A survey drone is launched by a catapult that pulls forward with 700 N on a pin under its belly, and this part carries that pull into the airframe. The pin screws into a vertical metal socket of 15 mm diameter, which passes up through the belly shell and 1.7 mm into a 3 mm plywood battery floor; the pull acts about 6 mm below the shell's inner face. On the socket's axis the floor's underside lies 13 mm above that face. The floor rises 3° towards the tail, while the shell rises about 2° towards the tail and curves up 2.8 mm at 25 mm to either side. The floor is 70 mm wide and carries the batteries, so it also needs propping here. 100 are needed a year.

The part fills a wedge between a flat sloping floor and a belly curved both ways. Milling that lower face would take a surfacing program for a small block, so I print it in PA12, where the curve costs nothing and no tool is needed for 100 a year.

It measures 50 x 36 mm in plan and about 13 mm high at the socket. The top is flat at the floor's 3°, and the underside follows the shell with 0.1 mm left for glue. The upper face offers 1,800 - 180 = 1,620 mm² of bond, so 700 N means 0.43 MPa of shear even if the shell takes nothing. The pull acts 6 + 13 = 19 mm below that face, though, and tilts the block: alone, this bond would also see 700 x 19 / 10,700 = 1.2 MPa of peel at its rear edge. The shell props the block under that edge, so the underside must be bedded in its glue without gaps. The vertical bore is 15.16 mm, which leaves 0.08 mm of glue all round the socket. There the pull presses with 700 / (15 x 13) = 3.6 MPa on average. It acts 6 + 6.5 = 12.5 mm below the bore's middle, which adds 6 x 700 x 12.5 / (15 x 13²) = 20.7 MPa at the lower edge, so about 24 MPa in all. Printed PA12 yields at some 45 MPa and bears this with a factor of about 1.8. The block stays solid, since it is too small for hollowing to save much.

The part in FreeCAD (millimetres):

```python
"""Peg block. Props the battery floor on the belly and takes the catapult's pull.

Drawn in the aircraft's coordinates: x to the left, y towards the tail, z up. The socket's axis stands at x = 0, y = -160,
where the inner face of the belly shell lies at z = 90.95. The pod is the body that this shell encloses.
"""

import math
import FreeCAD as App
import Part
from FreeCAD import Vector

PLY = 3
GLUE = 0.08
POD_GLUE = 0.1
WING_APEX = (0, -398, 194)
INCIDENCE = 3
ROOT_CHORD = 440
POD_ROWS = [(-545, 81, 53, 215, 2), (-525, 80, 55, 215, 2), (-480, 75, 63, 217, 2.1), (-430, 69, 73, 221, 2.3),
            (-300, 62, 86, 232, 2.6), (-150, 62, 90, 234, 2.6), (0, 59, 99, 226, 2.6), (120, 51, 109, 212, 2.5),
            (220, 35, 122, 198, 2.3), (290, 24, 136, 188, 2), (330, 22, 140, 184, 2), (370, 22, 140, 184, 2)]
ROOT_BLEND = 0.15
POD_WALL = 1.3
PEG_Y = -160
PEG_BOSS = 15
FLOOR_AT = (0, -350, 97)
FLOOR_SLOPE = 3


def sin(degrees):
    return math.sin(math.radians(degrees))


def cos(degrees):
    return math.cos(math.radians(degrees))


def tan(degrees):
    return math.tan(math.radians(degrees))


def steps(first, last, count):
    return [first + (last - first) * k / (count - 1) for k in range(count)]


def curve(points):
    spline = Part.BSplineCurve()
    spline.interpolate(Points=points, Parameters=[float(k) for k in range(len(points))])
    return spline.toShape()


def pod_row(y):
    """Half width, bottom, top and fullness at y, on curves that never overshoot the rows."""
    rates = [[(v - u) / (b[0] - a[0]) for u, v in zip(a[1:], b[1:])] for a, b in zip(POD_ROWS, POD_ROWS[1:])]
    slopes = [rates[0], *([2 * p * q / (p + q) if p * q > 0 else 0 for p, q in zip(a, b)] for a, b in zip(rates, rates[1:])), rates[-1]]
    k = max(i for i, row in enumerate(POD_ROWS[:-1]) if row[0] <= y)
    h = POD_ROWS[k + 1][0] - POD_ROWS[k][0]
    t = (y - POD_ROWS[k][0]) / h
    return [(1 + 2 * t) * (1 - t) ** 2 * a + t * (1 - t) ** 2 * h * p + t * t * (3 - 2 * t) * b + t * t * (t - 1) * h * q
            for a, b, p, q in zip(POD_ROWS[k][1:], POD_ROWS[k + 1][1:], slopes[k], slopes[k + 1])]


def root_blend(y, z):
    """How far the pod's side swells out to meet the wing."""
    ease = lambda t: sin(90 * min(max(t, 0), 1)) ** 2
    back = y - WING_APEX[1]
    reach = 30 + 14 * ease(back / 100) * ease((ROOT_CHORD - back) / 250)
    off = abs(z - WING_APEX[2] + back * tan(INCIDENCE))
    return 1 + ROOT_BLEND * ease((back + 50) / 110) * ease((ROOT_CHORD + 100 - back) / 140) * ease(1 - off / reach)


def pod_point(y, angle, wall):
    half, bottom, top, n = pod_row(y)
    reach = (abs(cos(angle)) ** n + abs(sin(angle)) ** n) ** (-1 / n)
    z = (top + bottom) / 2 + ((top - bottom) / 2 - wall) * reach * sin(angle)
    return Vector((half - wall) * reach * cos(angle) * root_blend(y, z), y, z)


def pod_points(y, wall, first=-90, last=90):
    return [pod_point(y, angle, wall) for angle in steps(first, last, 33)]


def pod_stations(first, last):
    return steps(first, last, max(round((last - first) / 18), 3) + 1)


def pod_body(first, last, wall):
    wires = [Part.Wire([curve(pod_points(y, wall)), curve(pod_points(y, wall, 90, 270))]) for y in pod_stations(first, last)]
    return Part.makeLoft(wires, True, False, False, 8)


FLOOR = App.Placement(Vector(*FLOOR_AT), App.Rotation(Vector(1, 0, 0), FLOOR_SLOPE))
PEG_Z = pod_row(PEG_Y)[1] - 0.5
PEG_ON_FLOOR = (PEG_Y - FLOOR_AT[1]) / cos(FLOOR_SLOPE)
PEG_BLOCK = (50, 36)

block = Part.makeBox(*PEG_BLOCK, 30, Vector(-PEG_BLOCK[0] / 2, PEG_ON_FLOOR - PEG_BLOCK[1] / 2, -PLY - 30))
block = block.transformed(FLOOR.toMatrix())
block = block.common(pod_body(PEG_Y - 30, PEG_Y + 30, POD_WALL + POD_GLUE))
block = block.cut(Part.makeCylinder(PEG_BOSS / 2 + GLUE, 30, Vector(0, PEG_Y, PEG_Z)))

result = block
Part.show(result)
```
